Behind the cam lock of a portable tool chest sits a piece with two jobs: it holds the lid down, and it carries a crank rod that works the drawer locks. Please design it.

Taking the lock's axis as datum, seen from the front:
- Drive: a 7 mm square with 1 mm corners, 1.9 long, with an M4 screw in its end.
- Turn: 90 degrees, from pointing up (open) to pointing right (locked).
- Lid striker: when locked, its foot lies 9 below the axis and spans 15 to 33 to the right. The piece must lie over it.
- Rod: 4 mm steel, parallel to the axis and 9 from it, above the axis when open.
- Compartment floor: 23 below the axis.

Forcing the lid lifts the foot with 110 N. The chest is kept in damp garages. Make 10,000 a year.

Both jobs lie on one line from the axis, so a flat arm does them: 2 mm S235, stamped, 16 mm wide and reaching 35 mm from the axis. It laps the striker's full 18 mm, and its lower edge runs 1 mm above the foot.

The rod's hole is 4.1 mm, 9 mm from the axis, which leaves 3.4 mm of metal to the square. The rod is welded in, and the pair is zinc plated afterwards so that the joint is covered too.

The square hole is 7.1 mm. The arm is 2 mm thick against a 1.9 mm drive, so the screw clamps it.

Lifted at the striker's far end, the arm sees 110 N x 33 mm = 3.6 Nm. The section through the square has a modulus of 78 mm³, so the stress is 47 MPa. The lock must resist the same torque, which needs a test. The tip's corners are rounded to 3 mm.

The model, in OpenSCAD:

```openscad
// Chest cam. Its tip locks the lid, and it carries the lock rod.

$fn = 96;

THICK = 2;
ROD_D = 4;
CRANK = 9;
LOCK_SQUARE = 7;
LOCK_R = 1;
CAM_L = 35;
CAM_W = 16;
CAM_R = 3;

module lock_hole() {
    offset(r = LOCK_R)
        square(LOCK_SQUARE + 0.1 - 2 * LOCK_R, center = true);
}

module rod_hole() {
    translate([CRANK, 0])
        circle(r = ROD_D / 2 + 0.05);
}

module cam() {
    translate([0, 0, -THICK])
        linear_extrude(height = THICK)
            difference() {
                hull() {
                    circle(d = CAM_W);
                    for (side = [-1, 1])
                        translate([CAM_L - CAM_R, side * (CAM_W / 2 - CAM_R)])
                            circle(r = CAM_R);
                }
                lock_hole();
                rod_hole();
            }
}

cam();
```
